This is the upper front cover of the robot's lamp section, with the operator's panel. Datum: the floor under the robot's middle, y rearward.

- Base plate: top at z 358, M4 threads at x ±85, y -352.
- Earth: an M4 press-in stud at x -125, y -355 takes the lead to the base plate, as there is 230 V inside.
- Front face: starts at y -379 on that plate and leans back 15°.
- Touchscreen: body 222 x 140 mm, bezel 243 x 160 mm, centred at z 481.
- Four 22 mm panel devices; the stop button and key switch must not turn. Two aerials with 6.35 mm threads.
- Lamp column: a 238 mm plate centred at y -140, top at z 572, with a 3 mm sealed gap round it.
- Rear hood: slides in from behind, top at z 475, 424 mm wide there.

Legs and hood guides will be welded on. It gets UV-C, disinfectant and hands pushing with 100 N. 100 a year.

The screen's bezel runs from about z 404 to 558, across the level where the hood's top ends. A joint there would cut through it, so the console owns the whole front face, down to the base plate. There it turns in by a 30 mm return that takes the two screws and, in a 4 mm hole, the earth stud. The metal under the stud's lug stays free of paint.

It is one pan of 2 mm aluminium, folded, with welded corners and white powder coat. UV-C slowly chalks the coat, but the aluminium under it keeps its strength, where a plastic cover would turn brittle. The top has a 244 mm hole for the column. The side and back walls lean 12° and stop 0.5 mm above the hood, so the hood can slide under. The rear corners are cut off.

The panel devices sit in 22.3 mm holes 165 mm to each side, clear of the bezel. Stop and key switch get a 3.2 mm key slot. Each side wall has a 6.5 mm aerial hole.

The model, in FreeCAD:

```python
"""Console."""

import math

import FreeCAD as App
import Part
from FreeCAD import Vector


def sin(degrees):
    return math.sin(math.radians(degrees))


def cos(degrees):
    return math.cos(math.radians(degrees))


def tan(degrees):
    return math.tan(math.radians(degrees))


def both_sides(points):
    return [(side * x, y) for side in SIDES for x, y in points]


SIDES = (1, -1)  # left, right
LEFT = Vector(1, 0, 0)
REAR = Vector(0, 1, 0)
UP = Vector(0, 0, 1)
CLEAR = {3: 3.4, 4: 4.5, 5: 5.5, 6: 6.6, 8: 9, 10: 11}  # clearance holes
BASE_H = 352
SHEET = 2  # thickness of the console's sheet
PLATE_T = 6
FLOOR = BASE_H + PLATE_T
HOOD_X, HOOD_FRONT, HOOD_REAR, HOOD_Z = 222, -379, 370, 475
SIDE_LEAN, FRONT_LEAN, REAR_LEAN, HOOD_R, HOOD_RETURN = 5, 15, 25, 3, 30
CONSOLE_Z, CONSOLE_LEAN, CONSOLE_BACK = 572, 12, [(136, -103), (78, -3)]
CONSOLE_SCREWS = both_sides([(85, -352)])
HOOD_PLAY = 0.5
SCREEN_BODY = (222, 140, 22)
SCREEN_Z = 481
CONTROL_X, CONTROL_ROWS, CONTROL_HOLE = 165, (-38, -86), 22.3  # 22 mm panel devices, below the screen's middle
RECESS_W, RECESS_SPAN = 3.2, 24.1  # key recess of the IEC 60947-5-1 D22 hole, under the bezels of stop and key switch
AERIAL_Y = -275
AERIAL_Z = 484
AERIAL_HOLE = 6.5
COLUMN_Y = -140
PLINTH_D = 238
PLINTH_GAP = 3


def frame(origin, x_dir, z_dir):
    return App.Placement(origin, App.Rotation(x_dir, z_dir.cross(x_dir), z_dir, "ZXY"))


def level(z):
    return App.Placement(Vector(0, 0, z), App.Rotation())


def holes(plane, points, diameter, depth):
    tools = []
    for x, y in points:
        tool = Part.makeCylinder(diameter / 2, 2 * depth, Vector(x, y, -depth))
        tool.rotate(Vector(x, y, 0), UP, 90)  # seam toward +y, where a key recess opens the hole
        tools.append(tool.transformed(plane.toMatrix()))
    return tools


def windows(plane, points, size, radius, depth):
    width, height = size
    tools = []
    for x, y in points:
        tool = Part.makeBox(width, height, 2 * depth, Vector(x - width / 2, y - height / 2, -depth))
        tool = tool.makeFillet(radius, [e for e in tool.Edges if e.BoundBox.ZLength > depth])
        tools.append(tool.transformed(plane.toMatrix()))
    return tools


def prism(plane, corners, amount):
    points = [plane.multVec(Vector(x, y, 0)) for x, y in corners]
    outline = Part.Face(Part.makePolygon(points + points[:1]))
    return outline.extrude(plane.Rotation.multVec(UP) * amount)


def flange(middle, out, face, width, t, length=0, angle=90, radius=None):
    """A bend, and a straight leg of that length, on a sheet's edge. middle lies on the face that looks along face, and the leg turns away from it.
    Gives the solids, and the plane of the leg's outer face, in which the leg runs toward -y."""
    x_dir = face.cross(out)
    outer = (radius or t) + t
    centre = middle - face * outer
    half = x_dir * (width / 2)
    edge = [middle - half, middle + half, middle + half - face * t, middle - half - face * t]
    solids = [Part.Face(Part.makePolygon(edge + edge[:1])).revolve(centre, x_dir, angle)]
    normal = face * cos(angle) + out * sin(angle)
    leg = frame(centre + normal * outer, x_dir, normal)
    if length:
        solids.append(prism(leg, [(-width / 2, 0), (-width / 2, -length), (width / 2, -length), (width / 2, 0)], -t))
    return solids, leg


def setback(angle):
    return (HOOD_R + SHEET) * tan(angle / 2)


def outward(corners):
    """The outward normal of each edge of an anticlockwise outline."""
    return [Vector(b[1] - a[1], a[0] - b[0], 0).normalize() for a, b in zip(corners, corners[1:] + corners[:1])]


def inset(corners, amounts):
    """The outline with each edge moved in by its amount."""
    outs, moved = outward(corners), []
    for k, (x, y) in enumerate(corners):
        a, b, p, q = outs[k - 1], outs[k], amounts[k - 1], amounts[k]
        moved.append((x - (p * b.y - q * a.y) / a.cross(b).z, y - (q * a.x - p * b.x) / a.cross(b).z))
    return moved


def pan(z, corners, walls):
    """The solids of an upturned sheet pan with its top at z. Each edge has a wall (lean, foot): foot is the height at which it ends,
    "return" if it is folded in on the module's floor, or None where the wall belongs to the next piece. Walls meet corner to corner, for welding."""
    gap, relief = 0.15, 1
    outs = outward(corners)
    normals = [out * cos(lean) + UP * sin(lean) for out, (lean, _) in zip(outs, walls)]
    insides = [Vector(x, y, z) - normal * SHEET for (x, y), normal in zip(corners, normals)]
    top = inset(corners, [setback(90 - lean) if foot else SHEET / cos(lean) for lean, foot in walls])
    solids = [prism(level(z), top, -SHEET)]
    for k, (lean, foot) in enumerate(walls):
        if not foot:
            continue
        after = (k + 1) % len(walls)
        a, b = Vector(*top[k], z), Vector(*top[after], z)
        bend, leg = flange((a + b) * 0.5, outs[k], UP, (b - a).Length - 2 * relief, SHEET, angle=90 - lean, radius=HOOD_R)
        solids += bend
        drop = leg.Base.z - (FLOOR + setback(90 + lean) * cos(lean) if foot == "return" else foot + SHEET * sin(lean))
        length = drop / cos(lean)
        along = leg.Rotation.multVec(Vector(1, 0, 0))

        def meets(other, y):
            return (insides[other] - leg.multVec(Vector(0, y, -SHEET))).dot(normals[other]) / along.dot(normals[other])

        solids.append(prism(leg, [(meets(k - 1, 0) + gap, 0), (meets(k - 1, -length) + gap, -length), (meets(after, -length) - gap, -length), (meets(after, 0) - gap, 0)], -SHEET))
        if foot == "return":
            down = leg.Rotation.multVec(Vector(0, -1, 0))
            solids += flange(leg.multVec(Vector(0, -length, 0)), down, normals[k], 2 * (HOOD_X - 2 * SHEET), SHEET, HOOD_RETURN, 90 + lean, HOOD_R)[0]
    return solids


def hood_at(z):
    """Half width, front and rear of the enclosure at height z."""
    return HOOD_X - (z - FLOOR) * tan(SIDE_LEAN), HOOD_FRONT + (z - FLOOR) * tan(FRONT_LEAN), HOOD_REAR - (z - FLOOR) * tan(REAR_LEAN)


FASCIA = frame(Vector(0, hood_at(SCREEN_Z)[1], SCREEN_Z), LEFT, Vector(0, -cos(FRONT_LEAN), sin(FRONT_LEAN)))
CONTROLS = both_sides([(CONTROL_X, row) for row in CONTROL_ROWS])
KEYED_CONTROLS = CONTROLS[2:]  # the stop and the key switch, which the hand twists
CONSOLE_HALF = [(CONSOLE_BACK[0][0], hood_at(CONSOLE_Z)[1]), *CONSOLE_BACK]
CONSOLE_TOP = CONSOLE_HALF + [(-x, y) for x, y in CONSOLE_HALF[::-1]]
AERIAL_FACES = [
    frame(Vector(side * (CONSOLE_BACK[0][0] + (CONSOLE_Z - AERIAL_Z) * tan(CONSOLE_LEAN)), AERIAL_Y, AERIAL_Z), REAR, Vector(side * cos(CONSOLE_LEAN), 0, sin(CONSOLE_LEAN)))
    for side in SIDES
]
CONSOLE_EARTH = [(-125, -355)]

low = FLOOR + setback(90 + FRONT_LEAN) * cos(FRONT_LEAN)
cheek = [(hood_at(z)[0], (z - SCREEN_Z) / cos(FRONT_LEAN)) for z in (low, HOOD_Z)]
solids = pan(CONSOLE_Z, CONSOLE_TOP, [(CONSOLE_LEAN, HOOD_Z + HOOD_PLAY)] * 5 + [(FRONT_LEAN, "return")])
solids.append(prism(FASCIA, cheek + [(-x, y) for x, y in cheek[::-1]], -SHEET))
console = solids[0].multiFuse(solids[1:]).removeSplitter()
console = console.cut(holes(level(CONSOLE_Z), [(0, COLUMN_Y)], PLINTH_D + 2 * PLINTH_GAP, SHEET))
console = console.cut(windows(FASCIA, [(0, 0)], (SCREEN_BODY[0] + 0.6, SCREEN_BODY[1] + 0.6), 2, SHEET))
console = console.cut(holes(FASCIA, CONTROLS, CONTROL_HOLE, SHEET))
console = console.cut(windows(FASCIA, [(x, y + CONTROL_HOLE / 2) for x, y in KEYED_CONTROLS], (RECESS_W, 2 * (RECESS_SPAN - CONTROL_HOLE)), 0.3, SHEET))
console = console.cut(holes(level(FLOOR), CONSOLE_SCREWS, CLEAR[5], SHEET))
console = console.cut(holes(level(FLOOR), CONSOLE_EARTH, 4, SHEET))
for face in AERIAL_FACES:
    console = console.cut(holes(face, [(0, 0)], AERIAL_HOLE, SHEET))  # SMA bulkhead

result = console
Part.show(result)
```
